- Closes the underside of one half of a robot's middle link, and is the skid when the robot is dragged over the steel lip of a 150 mm port.
- Datum: robot's long axis; x from the link's middle toward the hinge at x 175.
- The link's open underside runs straight from (x 0, z 6.8) to (77.7, 43.9) to (111.5, -12), then level toward the hinge. It is 77 mm wide at the middle and widens slightly toward the hinge.
- M3 threads in the link: four, at y ±33, square to the slopes, which they enter at x 44.6 and x 93.2.
- The leg's ball, 55 mm radius about (175, 0), turns beside it and must not touch.
- Load: up to the robot's weight, 93 N, sliding.
- Dusty cell; removed for access to wiring.
- Twenty a year.

Sliding over a steel edge calls for something tough that wears slowly. Sintered PA12 does that and needs no tool for twenty pieces.

The cover's upper skin is 3 mm thick and follows the link's two slopes, and its edges lie flush with the link's sides. At the hinge end it thickens into a shoe that reaches down to z -44 and under the ball, ending at x 135. The shoe's inner face is an arc of 56.5 mm radius about the ball's centre, which leaves the ball 1.5 mm of clearance as it turns.

Nothing may catch on the lip, so the four M3 screws, countersunk flush in the slopes, lie inside the cover, out of its reach.

A square toe would not meet this. Run out to x 137, it ends in a face 2.2 mm high, whose lower edge stands 3.1 mm outside the ball, so the lip can hook it as it slides off the ball. The shoe's underside therefore rises at 30° from x 130 to the toe, whose edge is rounded to 1 mm. The port is round, so a lip that rides on the middle of the ball stands 11 mm higher at the shoe's sides. The toe therefore rises toward its sides too, at 24° from y ±10. That slope takes the rounding off the edge there, so it is rounded again with a file. The 1.5 mm gap to the ball stays, and a lip thinner than about 4 mm can still reach into it, so a first cover must still be dragged over the lip, both ways, under the full 93 N.

Nor would an open hollow under the link meet it. A lip that has dropped in there must climb out over the shoe's near face, which would stand at 73° to the long axis; at a friction of 0.2 that takes a pull of 9.4 times the robot's weight, 880 N. A second 3 mm skin therefore closes the hollow, falling straight at 30° from the first slope at x 20 to the shoe's edge at x 118, between side walls flush with the link's. The pull is then 82 N, and the cover is about 40 g heavier.

The screws go in through the second skin. On each side the ways of the two keys cross just inside it, where two round holes would run into each other, so one slot serves both. It is 7 mm wide and 21 mm long, and runs along the robot, so the lip lies across it and can't drop in. The side walls are 2 mm thick, which lets the heads pass. The heads lie up to 44 mm inside, so they need a long key. Loose powder is blown out through the slots after sintering, and dust when the cover is off.

The model, in FreeCAD:

```python
"""Belly cover. Skid under half of the link's M-shaped belly; its shoe reaches under the knuckle, the leg's ball end."""

import math
import FreeCAD as App
import Part
from FreeCAD import Vector

HINGE_X = 175
BODY_R = 51  # more than half the link's width, for blanks and cuts
CLEAR = {2: 2.2, 2.5: 2.9, 3: 3.4, 4: 4.5}
SINK_D = 6.8  # ISO 10642 M3
LINK_Z = 17.5
BALL_R = 55
LINK_SKIN = [(-46, 38.5, 39), (-30, 38.5, 41), (-15, 38.5, 44), (0, 38.5, 47), (14, 38.5, 48.5), (26, 38.5, 48), (36, 38.5, 46.5),
             (44, 38.5, 44), (51, 38.5, 41), (57, 38.2, 37), (62, 36.3, 32), (65.5, 33, 26.5), (67.4, 29, 21), (68, 24, 15)]
LINK_TOP, LINK_SHOULDER, SWELL_X = 68, 44, 80
BELLY = [(0, 3.5), (76.5, 40), (108, -12)]  # half of the M, outside the cover
SHOE_X, SHOE_TOE, SHOE_Z, COVER_T, HAUNCH_GAP = 118, 135, -44, 3, 1.5
TOE_X, TOE_RISE, TOE_R = 130, 30, 1  # the shoe's underside rises from here at this angle to a rounded toe, so that the lip can't hook it
FLANK_Y, FLANK_RISE = 10, 24  # and from here toward its sides, because the port is round
SLIDE_X = 20  # a second skin closes the hollow from here to the shoe
COVER_SCREW_Y = 33
KEY_X, KEY_L, KEY_W = 59.5, 21, 7  # a slot in the second skin for the two screws on each side and their key


def outline(points):
    """The face inside these corners, given as (x, y, z)."""
    corners = [Vector(*p) for p in points]
    return Part.Face(Part.makePolygon(corners + corners[:1]))


def slab(points, half_width):
    """The solid inside these (x, z) corners, reaching half_width to each side."""
    return outline([(x, -half_width, z) for x, z in points]).extrude(Vector(0, 2 * half_width, 0))


def sunk_hole(place, depth):
    """Room for an M3 countersunk screw whose head lies flush at that place."""
    r, rim = CLEAR[3] / 2, SINK_D / 2
    half = outline([(0, 0, 0.5), (rim, 0, 0.5), (rim, 0, 0), (r, 0, r - rim), (r, 0, -depth), (0, 0, -depth)])
    return half.revolve(Vector(0, 0, 0), Vector(0, 0, 1), 360).transformed(place.toMatrix())


def belly_line(inset):
    """Half of the M, moved inset into the link."""
    (x0, z0), (x1, z1), (x2, z2) = BELLY
    rise, fall = (z1 - z0) / (x1 - x0), (z2 - z1) / (x2 - x1)
    up, down = z0 + inset * math.hypot(1, rise), z1 - fall * x1 + inset * math.hypot(1, fall)
    peak = (down - up) / (rise - fall)
    return [(0, up), (peak, up + rise * peak), ((z2 - down) / fall, z2)]


def cover_screws():
    """Flush in the two slopes of a belly cover, heads outward."""
    places = []
    for (x0, z0), (x1, z1), share in ((*BELLY[:2], 0.6), (*BELLY[1:], 0.45)):
        turn = App.Rotation(Vector(0, 0, 1), Vector(z1 - z0, 0, x0 - x1))
        places += [App.Placement(Vector(x0 + share * (x1 - x0), y, z0 + share * (z1 - z0)), turn) for y in (-COVER_SCREW_Y, COVER_SCREW_Y)]
    return places


def bezier(poles):
    curve = Part.BezierCurve()
    curve.setPoles(poles)
    return curve.toShape()


def link_skin(inset):
    """The outside of the link's +x half, moved in by inset: straight sides that swell into a dome over the hinge, scooped for the knuckle."""
    levels = []
    for z, w, r in LINK_SKIN:
        crown = max(z - LINK_SHOULDER, 0) / (LINK_TOP - LINK_SHOULDER)
        z, w, r = z - inset * crown, w - inset, r - inset
        right, left = [[Vector(x, s * y, z) for x, y in ((0, w), (SWELL_X, w), (SWELL_X + 35, w), (HINGE_X - 35, r), (HINGE_X, r))]
                       for s in (-1, 1)]
        levels.append(Part.Wire([
            Part.LineSegment(right[0], right[1]).toShape(),
            bezier(right[1:]),
            Part.Arc(right[-1], Vector(HINGE_X + r, 0, z), left[-1]).toShape(),
            bezier(left[:0:-1]),
            Part.LineSegment(left[1], left[0]).toShape(),
            Part.LineSegment(left[0], right[0]).toShape()]))
    skin = Part.makeLoft(levels, True, False, False, 8)
    scoop = Part.makeCylinder(BALL_R + HAUNCH_GAP + inset, 2 * BODY_R, Vector(HINGE_X, -BODY_R, 0), Vector(0, 1, 0))
    scoop = scoop.fuse(Part.makeBox(2 * BODY_R, 2 * BODY_R, 4 * BODY_R, Vector(HINGE_X, -BODY_R, -2 * BODY_R)))
    scoop = scoop.cut(Part.makeBox(4 * BODY_R, 2 * BODY_R, 2 * LINK_TOP, Vector(HINGE_X - 2 * BODY_R, -BODY_R, LINK_Z + inset)))
    return skin.cut(scoop.removeSplitter())


shoe_top = BELLY[-1][1]
lean, tilt = (math.tan(math.radians(angle)) for angle in (TOE_RISE, FLANK_RISE))

# The second skin, and the hollow between it and the two slopes
(root_x, root_z), (peak_x, peak_z), (foot_x, foot_z) = BELLY
rise = (peak_z - root_z) / (peak_x - root_x)
slide_z = root_z + rise * (SLIDE_X - root_x)
fall = (slide_z - SHOE_Z) / (SHOE_X - SLIDE_X)
upright = COVER_T * math.hypot(1, fall)  # its thickness, measured along z
hollow_x = SLIDE_X + upright / (rise + fall)
hollow = [(hollow_x, root_z + rise * (hollow_x - root_x)), (peak_x, peak_z), (foot_x, foot_z), (foot_x, slide_z + upright - fall * (foot_x - SLIDE_X))]

# What the toe's flanks leave free below them, as it stands 30 behind the ramp's start
back = 30
base = SHOE_Z - back * lean
flank_top, flank_floor = base + tilt * (BODY_R - FLANK_Y), base - BODY_R
flanks = [(-BODY_R, flank_top), (0, base - tilt * FLANK_Y), (BODY_R, flank_top), (BODY_R, flank_floor), (-BODY_R, flank_floor)]

toe_z = SHOE_Z + lean * (SHOE_TOE - TOE_X)
profile = [BELLY[0], (SLIDE_X, slide_z), (SHOE_X, SHOE_Z), (TOE_X, SHOE_Z), (SHOE_TOE, toe_z), (SHOE_TOE, shoe_top),
           *reversed(belly_line(COVER_T))]
skin = link_skin(0)
cover = slab(profile, BODY_R)
toe = Vector(SHOE_TOE, 0, toe_z)
cover = cover.makeFillet(TOE_R, [e for e in cover.Edges if e.CenterOfMass.distanceToPoint(toe) < 0.01])
cover = cover.common(skin)
cover = cover.cut(outline([(TOE_X - back, y, z) for y, z in flanks]).extrude(Vector(2 * back, 0, 2 * back * lean)))
# The side walls stand just clear of the screws' heads
cover = cover.cut(slab(hollow, COVER_SCREW_Y + KEY_W / 2))
for y in (-COVER_SCREW_Y, COVER_SCREW_Y):
    cover = cover.cut(Part.makeBox(KEY_L, KEY_W, 40, Vector(KEY_X - KEY_L / 2, y - KEY_W / 2, -20)))
for place in cover_screws():
    cover = cover.cut(sunk_hole(place, COVER_T + 1))

result = cover.removeSplitter()
Part.show(result)
```
